One beam of a travelling overhead bridge carries a trolley's wheels on one side, on an aluminium rail of 150 x 20 x 5,320 mm that is welded midway along its top and reaches 70 mm past its inner side, and the bridge's cables; it spans 6,000 mm between end plates of 180 x 270 mm, whose 18 mm screw heads stand on a 140 x 190 pattern round it. At midspan it bears 3.3 kN in use, with 10 mm of sag allowed, and 4.5 kN in a hard stop, both 93 mm to the inner side of its middle, and it should be light. From its centre, a cable track underneath takes M6 screws at 0 and ±2,000 mm; a box on top takes M6 at 2,688 and 2,912 and an earth screw M6 at 2,938, 30 mm to the outer side; and clips take M5 every 850 mm from 2,400 to -2,700, 21 mm above mid-height on the inner side and 49 on the outer; one a year.

The load stands 93 mm beside the middle, so the beam is twisted as well as bent. A closed box suits that: 4.5 kN x 93 mm = 419 N m gives only 1.5 MPa of shear in the wall if one end takes it all; at midspan each end takes half, which gives 0.8 MPa.

I take stock 6061 tube, 100 x 250 x 6 mm, sawn to 6,000 mm. It weighs 65 kg; in steel it would weigh 189 kg.

- Sag: 3,300 x 6,000³ / (48 x 69,000 x 30.6 x 10⁶) = 7.0 mm, within the 10 allowed.
- Width: 100 mm leaves 11 mm between the tube and the end plates' screw heads.
- Holes: all 20 are tapped straight into the 6 mm wall, because no nut can be reached inside a tube this long. That gives six turns of M6, or seven of M5, enough for cable gear.

The part in build123d (millimetres):

```python
"""Cable girder, tapped for track, box, earth screw and clips. From its centre, z runs along it, y up and x to its outer side."""

from build123d import *

BRIDGE_BOX = (100, 250, 6, 8)
BRIDGE_LEN = 6000
TRACK_HOLES = (-2000, 0, 2000)
BOX_EARS = 224
BRIDGE_BOX_X = 2800
EARTH_AT = (138, 30)
CLIP_SCREW = 16
GIRDER_CLIPS, GIRDER_LEADS = range(2400, -2800, -850), {-1: 5, 1: 65}  # a lead runs along each side, so far above the girder's middle
DOWN = (Align.CENTER, Align.CENTER, Align.MAX)
X, Y, Z = Vector(1, 0, 0), Vector(0, 1, 0), Vector(0, 0, 1)


def at(origin, z=Z, x=None):
    """A place: its origin, and where its z and x point."""
    return Location(Plane(origin, x_dir=x, z_dir=z))


def drilled(d, depth):
    """A hole from each current location down its z."""
    Cylinder(d / 2, depth, align=DOWN, mode=Mode.SUBTRACT)


def box_section(width, depth, wall, corner):
    with BuildSketch() as sketch:
        RectangleRounded(width, depth, corner)
        RectangleRounded(width - 2 * wall, depth - 2 * wall, corner - wall, mode=Mode.SUBTRACT)
    return sketch.sketch


def girder(section, length, under):
    """A box girder along z with y up, tapped underneath for the festoon track."""
    with BuildPart() as part:
        extrude(box_section(*section), amount=length / 2, both=True)
        with Locations(*[at((0, -section[1] / 2, z), -Y) for z in under]):
            drilled(6, section[2])
    return part.part


wide, deep, wall, _ = BRIDGE_BOX
with BuildPart() as part:
    add(girder(BRIDGE_BOX, BRIDGE_LEN, TRACK_HOLES))
    with Locations(*[at((x, deep / 2, BRIDGE_BOX_X + z), Y) for z, x in ((-BOX_EARS / 2, 0), (BOX_EARS / 2, 0), EARTH_AT)]):
        drilled(6, wall)
    with Locations(*[at((s * wide / 2, y - s * CLIP_SCREW, z), X * s) for s, y in GIRDER_LEADS.items() for z in GIRDER_CLIPS]):
        drilled(5, wall)

result = part.part
```
